- Job: stop a carbon tube that crosses a drone's fuselage from turning in the plywood rib it passes through.
- Tube: 28 mm outside, square to the rib. Its axis is the datum.
- Rib: 3 mm thick, with a 28.2 mm hole. Its face is flat from 66 mm ahead of the axis to 44 mm behind, where a cable hole begins, and 32 mm above and below.
- Room: 40 mm along the tube on the inboard side.
- Load: 46 N m of twist, from a lift rotor pulling 180 N at 253 mm from the tube. It reverses.
- Indoors in the fuselage, −10 to 40 °C, with vibration.
- Two in each aircraft: 160 a year.

The rib's edge touches the tube over only 3 mm, far too little glue for 46 N m. The collar spreads that twist over two larger faces.

Its barrel is 20 mm long, 19 mm of it between the chamfers. On the 28 mm tube that gives 1,670 mm² at a 14 mm radius, so the glue shears at 2.0 MPa. A 2.5 mm flange lies flat on the rib. A round flange of the barrel's diameter would add little leverage, so it is a slot shape, 34 mm wide, that reaches 41 mm from the axis to one side. It points forward, away from the cable hole. Its roughly 1,050 mm² carries the twist at 2.6 MPa at most, turning about the tube.

PA12 is powder-printed, since barrel and offset flange then come as one piece. The bore is 28.4 mm, which leaves 0.2 mm all round for glue, with chamfered ends to lead the tube in.

The model, in CadQuery:

```python
"""Sleeve collar. Hands the twist of a centre sleeve to a carrying rib."""

import cadquery as cq

PLAY = 0.2  # for glue, all round the tube
SLEEVE = (28, 25.1)
SLEEVE_COLLAR = (34, 20, 30, 2.5)  # diameter, length, 6 more than the distance between the centres of the flange's round ends, and the flange's thickness

d, length, reach, thick = SLEEVE_COLLAR
result = (
    cq.Workplane("XY")
    .center(reach / 2 - 3, 0)
    .slot2D(reach - 6 + d, d)
    .extrude(thick)
    .union(cq.Workplane("XY").circle(d / 2).extrude(length))
    .faces(">Z")
    .workplane(origin=(0, 0, 0))
    .hole(SLEEVE[0] + 2 * PLAY)
    .edges("%CIRCLE")
    .edges(cq.selectors.RadiusNthSelector(0))
    .chamfer(0.5)
)
```
